- Carries the start and stop buttons of a machine, behind its 20 mm plastic front panel.
- Datum: the point midway between the buttons.
- Buttons: standard 22 mm type, 24.5 mm above and below the datum. Each has a threaded neck 14 mm long, which must pass the plate and a ring nut 7 mm thick and 28 mm across.
- The panel has a pocket in its back, 8 mm deep, 44 mm wide and 93 mm long with round ends. The plate lies on the pocket's floor.
- From there, two 36 mm wells lead 12 mm forward to the panel's face. The buttons stand 10.5 mm above the plate.
- Pilot holes for 2.9 × 9.5 mm tapping screws are 14 mm left and right of the datum.
- Load: 5 N on a button, pushing the plate away from its seat.
- Clean room, wiped down. 120 a year.

The buttons cannot clamp the panel itself: its wells are 36 mm wide, and the ring nuts only 28 mm. A separate plate bridges the wells. At 3 mm thick, with a 7 mm nut, it takes up 10 mm of the 14 mm neck.

It is laser-cut from 304 sheet, which does not rust when the front is wiped. The surface is blackened.

The outline is a slot, 92 × 43 mm, so it drops into the pocket with 0.5 mm to spare all round. Two 22.5 mm holes, 49 mm apart, are the standard seats for the buttons.

Two 3.4 mm holes let the tapping screws through freely, so they pull the plate down on its seat. They lie to the sides, about 11 mm clear of the ring nuts, so a screwdriver reaches them with the buttons fitted. A press of 5 N is little for two screws.

The plate is symmetrical and cannot go in upside down.

The part in build123d (millimetres):

```python
"""Button plate."""

from build123d import *

CLEAR = {3: 3.4, 4: 4.5, 5: 5.5, 6: 6.6, 8: 9}
START_UP = 49
STOP_UP = 98
BUTTON_HOLE = 22.5
BUTTON_PITCH = STOP_UP - START_UP
BUTTON_SEAT_W, BUTTON_PLATE_T, BUTTON_SCREWS = 44, 3, [(-14, 0), (14, 0)]
UP = (0, 0, 1)
DOWN = (0, 0, -1)
STANDING = (Align.CENTER, Align.CENTER, Align.MIN)


def at(point, way=UP):
    """A place at point whose z runs along way."""
    return Plane(origin=point, z_dir=way).location


def level(points, z=0):
    return [(u, v, z) for u, v in points]


def drill(points, way, d, depth):
    with Locations(*[at(p, way) for p in points]):
        Cylinder(d / 2, depth, align=STANDING, mode=Mode.SUBTRACT)


with BuildPart() as piece:
    with BuildSketch():
        SlotCenterToCenter(BUTTON_PITCH, BUTTON_SEAT_W - 1, rotation=90)
    extrude(amount=-BUTTON_PLATE_T)
    drill([(0, side * BUTTON_PITCH / 2, 0) for side in (-1, 1)], DOWN, BUTTON_HOLE, BUTTON_PLATE_T)
    drill(level(BUTTON_SCREWS), DOWN, CLEAR[3], BUTTON_PLATE_T)

result = piece.part
```
